A drone's 10 kg battery is pushed in from the side by a gloved hand, onto its plug, and must stay there in flight. Design the holder. Datum: middle of the body beam's outer face, x outward, y along the body, z up, mm.

- Beam: four M5 threads at y = ±60, z = ±14.
- Pack: bottom at z = −207, 219 high, from x = 8 to 106; 180 wide as far as x = 49, then 226. Two ribs on its back reach x = 3.
- Plug in the back: body 50 × 24 centred on z = −70, M4 screws at y = ±33.
- Two bought index plungers, M10 × 1, enter the pack's sides at x = 20, z = −86.
- A tank lies below z = −214 and behind x = −4.
- Load: 340 N at full thrust with the tank empty, in the middle of the pack's depth.
- Dust, rain, spray; 300 a year.

One bent sheet can be back, shelf and guides together, so I cut it by laser from 3 mm 5052-H32, which takes the 4 mm inside bends without cracking.

The back screws flat to the beam, and the pack's ribs stop against it. The shelf, 167 mm wide, runs out under the pack's full depth. With all 340 N at 57 mm from the beam, its bend carries 19.4 N·m over 250 mm³, or 78 MPa, against about 190 yield.

Two cheeks stand 181 mm apart and leave 0.5 mm beside the pack on each side. From x = 33 they flare out at 30° for 11 mm, so that a pack held slightly crooked finds its way in before it meets the plug. Each cheek is tapped M10 × 1 for its plunger; 3 mm gives three threads.

A 52 × 26 mm window passes the plug. A second one, 120 × 70 mm, saves weight. Paint covers the tumbled edges.

The part in CadQuery (millimetres):

```python
"""Battery cradle."""

import math
import cadquery as cq

BOTH = (-1, 1)
CLEAR = {3: 3.4, 4: 4.5, 5: 5.5, 6: 6.6}  # ISO 273 clearance holes


def sin(degrees):
    return math.sin(math.radians(degrees))


def cos(degrees):
    return math.cos(math.radians(degrees))


def tan(degrees):
    return math.tan(math.radians(degrees))


def corners(x, y):
    return [(i * x, j * y) for i in BOTH for j in BOTH]


ARM_Z = 676  # height of the beam's middle above the ground
BAY = 50  # the beam's own height
BODY_X = 154
PLATE_R = 8
PACK_X = (162, 260)
PACK_BACK_W = 180
PACK_Z = (469, 688)
PACK_PLUG_Z, PACK_PLUG_Y = 606, 33  # the pack slides onto a plug that is screwed to its cradle
LATCH_AT = (174, 590)
LATCH_THREAD = (10, 1)
CRADLE_T, CRADLE_R, CRADLE_PLAY, CRADLE_SHELF_X = 3, 4, 0.5, PACK_X[1]
CRADLE_CHEEK_X, CRADLE_FLARE, CRADLE_FLARE_L = 187, 30, 11  # the cheeks flare from there, to lead the pack in
CRADLE_SCREWS, CRADLE_WINDOWS = corners(60, 14), [(PACK_PLUG_Z, 52, 26), (526, 120, 70)]
PLUG_SCREWS = [(j * PACK_PLUG_Y, PACK_PLUG_Z) for j in BOTH]
CRADLE_HALF = PACK_BACK_W / 2 + CRADLE_PLAY  # to the cheek's inner face


def profile(workplane, points, length):
    """A prism with corners (x, y) or (x, y, radius)."""
    body = workplane.polyline([p[:2] for p in points]).close().extrude(length)
    for x, y, r in (p for p in points if len(p) > 2):
        middle = workplane.plane.toWorldCoords((x, y, length / 2)).toTuple()
        body = body.edges(cq.selectors.NearestToPointSelector(middle)).fillet(r)
    return body


CRADLE_Z = (PACK_Z[0] + 10, ARM_Z + BAY / 2)  # the cheeks
SHELF_HALF = CRADLE_HALF - CRADLE_R - 3


def cradle_cheek():
    """The corners of one cheek, from the back's inner face round to its outer face."""
    t, r, bend = CRADLE_T, CRADLE_R, CRADLE_CHEEK_X - BODY_X
    x, y = bend + CRADLE_FLARE_L * cos(CRADLE_FLARE), CRADLE_HALF + CRADLE_FLARE_L * sin(CRADLE_FLARE)
    return [
        (t, CRADLE_HALF, r),
        (bend, CRADLE_HALF, r + t),
        (x, y),
        (x - t * sin(CRADLE_FLARE), y + t * cos(CRADLE_FLARE)),
        (bend - t * tan(CRADLE_FLARE / 2), CRADLE_HALF + t, r),
        (0, CRADLE_HALF + t, r + t),
    ]


def make_battery_cradle():
    """The back lies on the side beam at x = 0. Here z is measured from the ground: the datum in the beam's middle is at z = 676."""
    t, r, shelf = CRADLE_T, CRADLE_R, CRADLE_SHELF_X - BODY_X

    channel = [*cradle_cheek(), *((p[0], -p[1], *p[2:]) for p in cradle_cheek()[::-1])]
    cradle = profile(cq.Workplane("XY", origin=(0, 0, CRADLE_Z[0])), channel, CRADLE_Z[1] - CRADLE_Z[0])

    angle = [(0, CRADLE_Z[0]), (0, PACK_Z[0] - t, r + t), (shelf, PACK_Z[0] - t), (shelf, PACK_Z[0]), (t, PACK_Z[0], r), (t, CRADLE_Z[0])]
    cradle = cradle.union(profile(cq.Workplane("XZ", origin=(0, SHELF_HALF, 0)), angle, 2 * SHELF_HALF))

    for z, w, h in CRADLE_WINDOWS:
        window = cq.Workplane("YZ").center(0, z).rect(w, h).extrude(t).edges("|X").fillet(PLATE_R)
        cradle = cradle.cut(window)

    screws = cq.Workplane("YZ").pushPoints([(y, ARM_Z + z) for y, z in CRADLE_SCREWS]).circle(CLEAR[5] / 2).extrude(t)
    plug_screws = cq.Workplane("YZ").pushPoints(PLUG_SCREWS).circle(CLEAR[4] / 2).extrude(t)
    latch_taps = (
        cq.Workplane("XZ")
        .center(LATCH_AT[0] - BODY_X, LATCH_AT[1])
        .circle(LATCH_THREAD[0] / 2)
        .extrude(CRADLE_HALF + 2 * t, both=True)
    )
    return cradle.cut(screws).cut(plug_screws).cut(latch_taps)


result = make_battery_cradle()
```
